Two side rails join a walking robot's hip to the drive that forms its thigh. This is the right-hand one. Places are (forward, up) in mm from the hip axis.

- Hip trunnion: 24 pilot at the axis, four M4 on a 34 circle, the first straight ahead.
- Rope drum, inside: four M5 on a 54 circle, the first 20 degrees up from straight ahead, heads flush outside.
- Drive, inside: M5 at (12, -360), (-28, -360), (12, -97), (-28, -97). Two 4 mm dowels at (3, -360) and (-39, -360) stand out 4 and alone pass the torque.
- Cable clips outside: M3 at (14, -187), (-38.5, -313), (-38.5, -145); M4 at (-33, -61.5).
- Each rail takes half of 100 N m, in its own plane.
- A bearing cheek runs outside, 6 from the drive's side; a plate lies 46 above the axis.
- Low mass; 10 a year.

The load lies in the rail's own plane, so a flat sheet with triangular windows suits it. I take 5 mm 7075-T6, which keeps 1 mm from the cheek, and cut it by laser.

Beside the drive it is 64 wide, with edge bars of 8. 50 N m puts 50,000 / 56 = 890 N in each, or 22 MPa. The M3 clip threads sit where the truss's bars meet.

The dowels, 42 apart, take 50 / 0.042 = 1,190 N each, which is 74 MPa over 4 x 4. The rear one has a round hole and the front one a slot 5 long. Its flanks carry the torque, while the length forgives the spacing. These holes also aim the rail at the hip, so all holes are cut in one set-up on the mill.

Round the hip the rail ends in a 35 radius, clear of the plate above.

CAD program (build123d, mm):

```python
"""Right thigh rail."""

import math
from build123d import *

RANGES = {"abduction": (-20, 30), "hip": (-35, 85), "knee": (0, 120)}
CLEAR = {3: 3.4, 4: 4.5, 5: 5.5}
SUNK = 2.24  # ISO 10642 head, in diameters
DOWEL_D = 4
BLOCK_FRONT = -20
FOOT_T = 10
HEAD_Z = 262
HEAD_WING = 12
SIDE_SCREWS = (-12, 28)
RAIL_DOWELS = (-3, 39)
DOWEL_SLOT = 5  # in a thigh rail the front dowel has a slot, whose flanks take the torque
TRUNNION_PILOT = 24
TRUNNION_CIRCLE = 34
RAIL_T = 5
RAIL_BACK = 44
THIGH_FOOT = 365
DRUM_D = 64
DRUM_CIRCLE = 54
ANCHOR = {joint: sum(RANGES[joint]) / 2 for joint in ("hip", "knee")}  # the ropes' anchors lie at the pulley's bottom in mid-range
SENSOR_CLIP, RAIL_CLIPS = (-14, 178), [(38.5, 52), (38.5, 220)]  # their screws on the rails, as y and z of the actuator
HIP_CLIP = (33, -61.5)
DOWN = (Align.CENTER, Align.CENTER, Align.MAX)


def circle_of(d, count=4, start=45):
    return [(d / 2 * math.cos(math.radians(start + k * 360 / count)), d / 2 * math.sin(math.radians(start + k * 360 / count))) for k in range(count)]


def rounded(corners, r=0):
    """A face from corners (x, y, radius); a corner without a radius takes r."""
    with BuildSketch() as sketch:
        with BuildLine():
            FilletPolyline(*[c[:2] for c in corners], radius=[c[2] if len(c) > 2 else r for c in corners], close=True)
        make_face()
    face = sketch.face()
    return face if face.normal_at().Z > 0 else -face


def bore(d, depth, lead_in=0):
    Cylinder(d / 2, depth, align=DOWN, mode=Mode.SUBTRACT)
    if lead_in:
        Cone(d / 2, d / 2 + lead_in, lead_in, align=DOWN, mode=Mode.SUBTRACT)


def countersunk(d, depth):
    bore(CLEAR[d], depth)
    Cone(CLEAR[d] / 2, SUNK * d / 2, (SUNK * d - CLEAR[d]) / 2, align=DOWN, mode=Mode.SUBTRACT)


def truss(x0, x1, y0, y1, bays, bar):
    """Triangular windows between x0 and x1, from y0 to y1."""
    step = (y1 - y0) / (bays + 1)
    ends = [(x1, x0) if k % 2 else (x0, x1) for k in range(bays)]
    return [rounded([(a, y0 + k * step + bar), (a, y0 + (k + 2) * step - bar), (b, y0 + (k + 1) * step)], 4) for k, (a, b) in enumerate(ends)]


BLOCKS_Z = (FOOT_T / 2, HEAD_Z + HEAD_WING / 2)


def rail_holes(foot, thickness, dowels, clips=()):
    """For an actuator whose foot block's underside lies at foot."""
    with Locations(*[(y, foot + z, thickness) for y in SIDE_SCREWS for z in BLOCKS_Z]):
        bore(CLEAR[5], thickness)
    with Locations(*[(y, foot + BLOCKS_Z[0], thickness) for y in dowels]):
        bore(DOWEL_D, thickness)
    for y, z in clips:
        with Locations((y, foot + z, thickness)):
            bore(3, thickness)


def make_left_thigh_rail():
    """The hip axis is z; x points to the rear, y up the thigh."""
    foot, r = -THIGH_FOOT, DRUM_D / 2 + 3
    with BuildPart() as rail:
        with BuildSketch():
            add(rounded([(BLOCK_FRONT, foot - 2, 4), (RAIL_BACK, foot - 2, 4), (RAIL_BACK, -90, 60), (r, -25, 60), (r, r, r - 0.5), (-r, r, r - 0.5), (-r, -25, 30), (BLOCK_FRONT, -70, 40)]))
            add(truss(BLOCK_FRONT + 8, RAIL_BACK - 8, foot + FOOT_T, foot + HEAD_Z, 5, 6), mode=Mode.SUBTRACT)
            add(rounded([(-19, -38), (r - 9, -38), (r - 9, -80), (-9, -80)], 6), mode=Mode.SUBTRACT)
            with Locations((RAIL_DOWELS[0], foot + BLOCKS_Z[0])):
                SlotOverall(DOWEL_SLOT, DOWEL_D, mode=Mode.SUBTRACT)
        extrude(amount=RAIL_T)
        rail_holes(foot, RAIL_T, RAIL_DOWELS[1:], [SENSOR_CLIP, *RAIL_CLIPS])
        with Locations((*HIP_CLIP, RAIL_T)):
            bore(4, RAIL_T)
        with Locations((0, 0, RAIL_T)):
            bore(TRUNNION_PILOT, RAIL_T)
            with Locations(*circle_of(TRUNNION_CIRCLE, 4, 0)):
                bore(4, RAIL_T)
            with Locations(*circle_of(DRUM_CIRCLE, 4, 45 + ANCHOR["hip"])):
                countersunk(5, RAIL_T)
    return rail.part


result = mirror(make_left_thigh_rail(), Plane.YZ)
```
